- Keeps room air out of the gap between a fixed chassis and a wheel that turns under it. Inside, the pressure is 2.4 kPa below the room's.
- Chassis: flat underside, taken as the datum, with a round collar of 96.4 outside diameter standing 1.8 down from it. The seal stays on this side.
- Wheel: a flat, smooth ring 4.0 below the datum, between radii 49.5 and 53.5. Three catches that turn with it reach in over its edge, to a radius of 52.9.
- The wheel turns at 29 rpm in both directions, and its height scatters by a few tenths.
- Drag: at most 0.05 N m, since the drive has only 1 N m.
- Water, window cleaner and dust; grease is allowed.
- 100,000 a year.

A squeezed ring would drag too much over a height that scatters, so the seal is a thin bending lip. A band 1.2 mm thick fits round the collar, where it is bonded. From it a lip 0.8 mm thick slopes outward and down at about 45°, to a radius of 52.1. Bent back, it reaches about 52.5 at most and clears the catches.

Unloaded, its edge would stand 0.4 mm below the wheel's face, so the wheel bends it back and it follows small errors in height. I estimate 3 N of contact from this in rubber of 70 Shore A, and the suction adds about 1.6 N at the edge. With grease, at a friction of 0.2 and a radius of 51.5 mm, that drags 0.047 N m. But a wheel that stands 0.3 mm high raises the contact to 6.9 N and the drag to 0.07 N m, which is 0.02 over the limit. So the seal must be made of softer EPDM, of 50 Shore A, which takes about half the force to bend: at that height 2.6 N and the suction's 1.6 N drag 0.043 N m.

The outward slope matters: the room's higher pressure lies on the lip's outer side and presses it on the wheel. A lip leaning inward would be lifted.

EPDM stands water and cleaner. The mould is pressed and parted at the back face and behind the lip's edge, so no flash lies where it seals. The grease must be silicone, as mineral oil swells this rubber.

CAD program (CadQuery, mm):

```python
"""Wheel seal. Z runs upward; the chassis' underside, the brief's datum, lies at z = 21 (Z_BASE)."""

import math
import cadquery as cq

RIB = 1.2
Z_BASE = 21.0
PORT_R = 47.0
Z_WHEEL = 17.0
SEAL_R, SEAL_LIP_R, SEAL_LIP_T, SEAL_PRESS = PORT_R + RIB, 52.1, 0.8, 0.4  # the lip is bent back by the wheel

outer, z_root, z_tip, across = SEAL_R + 1.2, Z_BASE - 1.3, Z_WHEEL - SEAL_PRESS, SEAL_LIP_T / math.sqrt(2)
section = (
    cq.Sketch()
    .polygon([
        (SEAL_R, Z_BASE),
        (SEAL_R, z_root + 0.1),
        (SEAL_LIP_R - across, z_tip),
        (SEAL_LIP_R, z_tip + across),
        (outer, z_root),
        (outer, Z_BASE),
        (SEAL_R, Z_BASE),
    ])
    .vertices(cq.selectors.NearestToPointSelector((outer, z_root, 0)))
    .fillet(0.5)
    .reset()
)
seal = cq.Workplane("XZ").placeSketch(section).revolve(360, (0, 0, 0), (0, 1, 0))

result = seal
```
